- Carries the gearmotor of a small parcel winch, and one end of the screw and rod that guide its line.
- Datum: y from the line's plane, z from the part's foot.
- Gearmotor on one face: 26 mm across, 13 mm pilot, four M3 on a 20 mm circle at 45°, axis at y 22.35, z 40. The brake can put 2.6 N m into it.
- Lead screw: flanged ball bearing 9 × 4 mm at y −9.17, z 27.26, flange on the drum's side. The line pushes the screw towards the motor with up to 125 N.
- Guide rod: 4 mm, at y −9.17, z 45.26, entering 3 mm from the drum's side. Its other end is held fast.
- The foot stands in a housing channel 6.6 mm wide, from y −20.3 to 36.3, with 2.9 mm tapping screws from below at y −12 and 28.
- The housing's lid is at z 66.
- 25 a year.

Three parallel axes must keep their distances, so one plate carries them all. I rout it from 6 mm acetal, which cuts cleanly, is light and grips a pressed bearing.

- The gearmotor centres in a 13.05 mm bore. The plate's edge at y 36 just covers the motor's face.
- The bearing's seat is 8.96 mm, a light press. The line's thrust pushes the flange against the plate, so the press fit doesn't carry it.
- The rod's hole is 4.1 mm and blind, 3.8 mm deep. It only steadies the rod, since a second tight fit would fight the first.
- The motor's 2.6 N m goes into the foot. Its two screws are 40 mm apart, so from this one of them pulls with at most 65 N, while the channel's floor bears the other side. The line's push on the lead screw, 27 mm up, also tips the plate on its 6 mm foot. At 125 N and a 3 mm lever that could pull the two screws with about 1,100 N together, which must be tested. Their 2.2 mm pilot holes run 12.5 mm up the middle of the plate's thickness.

The part in build123d (millimetres):

```python
"""Motor bulkhead. Its ball bearing takes the line's side pull on the lead screw."""

import math
from build123d import *

ADD, CUT = Mode.ADD, Mode.SUBTRACT
M3_CLEAR = 3.2
DRUM_Z = 291
DRUM_D = 44
LINE_D = 0.7
DRUM_Y = (DRUM_D + LINE_D) / 2  # the line runs in the plane y = 0
MODULE = 1
PINION_TEETH = 28
WHEEL_TEETH = 40
MESH_ANGLE = 22
GUIDE_D = 4
GUIDE_RISE = 18
SCREW_Y = DRUM_Y - MODULE * (PINION_TEETH + WHEEL_TEETH) / 2 * math.cos(math.radians(MESH_ANGLE))
SCREW_Z = DRUM_Z - MODULE * (PINION_TEETH + WHEEL_TEETH) / 2 * math.sin(math.radians(MESH_ANGLE))
GUIDE_Z = SCREW_Z + GUIDE_RISE
HOME_Z = 304
BULKHEAD_T = 6
BULKHEAD_Z = 251
BULKHEAD_SPAN = (-20, 36)
BULKHEAD_SCREWS = (-12, 28)
GEARMOTOR_PILOT = 13
GEARMOTOR_PCD = 20
SCREW_BEARING = (4, 9, 4)


def polar(r, degrees):
    return r * math.cos(math.radians(degrees)), r * math.sin(math.radians(degrees))


def ring_of(count, r, first=0):
    return [polar(r, first + 360 * k / count) for k in range(count)]


def outline(points, radius=0, plane=Plane.XY):
    """A sketch of a polygon with rounded corners."""
    area = sum(a[0] * b[1] - b[0] * a[1] for a, b in zip(points, [*points[1:], points[0]]))
    with BuildSketch(plane) as sketch:
        Polygon(*(points if area > 0 else points[::-1]), align=None)
        if radius:
            fillet(sketch.vertices(), radius)
    return sketch.sketch


def rod(d, start, end, mode=ADD):
    way = Vector(end) - Vector(start)
    add(Solid.make_cylinder(d / 2, way.length, Plane(start, z_dir=way)), mode=mode)


def pegs(d, places, z0, z1, mode=ADD):
    add([Solid.make_cylinder(d / 2, abs(z1 - z0), Plane((x, y, min(z0, z1)))) for x, y in places], mode=mode)


def holes(d, places, z0, z1):
    pegs(d, places, z0, z1, CUT)


BULKHEAD_OUTLINE = [(BULKHEAD_SPAN[0], BULKHEAD_Z), (BULKHEAD_SPAN[1], BULKHEAD_Z), (BULKHEAD_SPAN[1], DRUM_Z + 13), (0, HOME_Z + 6), (BULKHEAD_SPAN[0], HOME_Z + 6)]
PILOT_D = 2.2
PILOT_DEPTH = 12.5
SCREW_SEAT = SCREW_BEARING[1] - 0.04
GUIDE_SEAT = GUIDE_D + 0.1
GUIDE_DEPTH = 3.8
GEARMOTOR_SCREWS = ring_of(4, GEARMOTOR_PCD / 2, 45)


def bulkhead_blank():
    """Lies flat: its x is the brief's y, and its y is the brief's z plus 251, so the foot is at y = 251. The drum's side is at z = 0."""
    with BuildPart() as blank:
        extrude(outline(BULKHEAD_OUTLINE, 3), BULKHEAD_T)
        holes(18, [(11, 267)], 0, BULKHEAD_T)
        for y in BULKHEAD_SCREWS:
            rod(PILOT_D, (y, BULKHEAD_Z, BULKHEAD_T / 2), (y, BULKHEAD_Z + PILOT_DEPTH, BULKHEAD_T / 2), CUT)
    return blank.part


with BuildPart() as bulkhead:
    add(bulkhead_blank())
    holes(GEARMOTOR_PILOT + 0.05, [(DRUM_Y, DRUM_Z)], 0, BULKHEAD_T)
    holes(M3_CLEAR, [(DRUM_Y + y, DRUM_Z + z) for y, z in GEARMOTOR_SCREWS], 0, BULKHEAD_T)
    holes(SCREW_SEAT, [(SCREW_Y, SCREW_Z)], 0, BULKHEAD_T)
    holes(GUIDE_SEAT, [(SCREW_Y, GUIDE_Z)], 0, GUIDE_DEPTH)

result = bulkhead.part
```
